A pump lever swings 53 degrees on this pin, in a dry PTFE-lined bush of 8 mm bore and 12 mm length, midway between two glass-filled nylon cheeks whose outer faces are 41.8 mm apart and inner faces 15.8 mm, and whose reamed holes are 8 H7. The lever loads it with up to 3,900 N across its axis, for 10,000 pulls without grease, and the pin must not turn in the nylon; on one outer face a rib 2.5 mm high stands 5.3 mm from the hole's axis for that purpose. It goes in from that side, has to come out for service, is exposed to splashes, and is needed 2,000 times a year.

The bush wants a hard, smooth shaft, and the nylon wants one that stands still. A hexagon head, 10 mm across flats and 3 thick, lies with one flat 0.3 mm from the rib, so only the bush slides. Turning from hexagon bar leaves that head without milling.

The shank is 7.96 mm. With the load spread over the bush and the reactions at mid-cheek, bending is 1,950 N x 11.4 mm, or about 450 MPa. The pin is 42CrMo4 at 48 HRC, which carries this easily and resists wear; it is ground after hardening and nickel plated.

A groove 6 mm in diameter, 42.2 mm from the head, takes an E-clip just outside the far cheek. The 0.4 mm of play keeps the cheeks from being pinched onto the lever, and the clip pulls off for service. A 0.6 mm chamfer leads the end through both cheeks and the bush.

CAD program (CadQuery, mm):

```python
"""Pivot pin."""

from math import cos, radians, tan
import cadquery as cq

CHEEK_W = 42
PIVOT_D = 8
PIN_D, PIN_L, PIN_HEX, PIN_HEAD = PIVOT_D - 0.04, 45.5, 10, 3
CLIP_AT, CLIP_GROOVE, CLIP_T = CHEEK_W + 0.2, 6, 0.7  # DIN 6799 size 6


def hex_outline(flats, low, high):
    """What the lathe leaves of a hexagon: its corners, chamfered at 30 degrees."""
    land, corner = flats / 2 - 0.2, flats / 2 / cos(radians(30)) + 0.1
    rise = (corner - land) * tan(radians(30))
    return [(land, low), (corner, low + rise), (corner, high - rise), (land, high)]


def hexagon(flats, low, high):
    turned = (
        cq.Workplane("XZ")
        .polyline([(0, low), *hex_outline(flats, low, high), (0, high)])
        .close()
        .revolve(360, (0, 0, 0), (0, 1, 0))
    )
    return (
        cq.Workplane("XY")
        .workplane(offset=low)
        .polygon(6, flats / cos(radians(30)))
        .extrude(high - low)
        .intersect(turned)
    )


ring = (
    cq.Workplane("XY")
    .workplane(offset=CLIP_AT)
    .circle(PIN_HEX / 2)
    .circle(CLIP_GROOVE / 2)
    .extrude(CLIP_T + 0.05)
)

pin = (
    cq.Workplane("XY")
    .circle(PIN_D / 2)
    .extrude(PIN_L)
    .faces(">Z")
    .edges()
    .chamfer(0.6)
    .union(hexagon(PIN_HEX, -PIN_HEAD, 0))
    .cut(ring)
)

result = pin
```
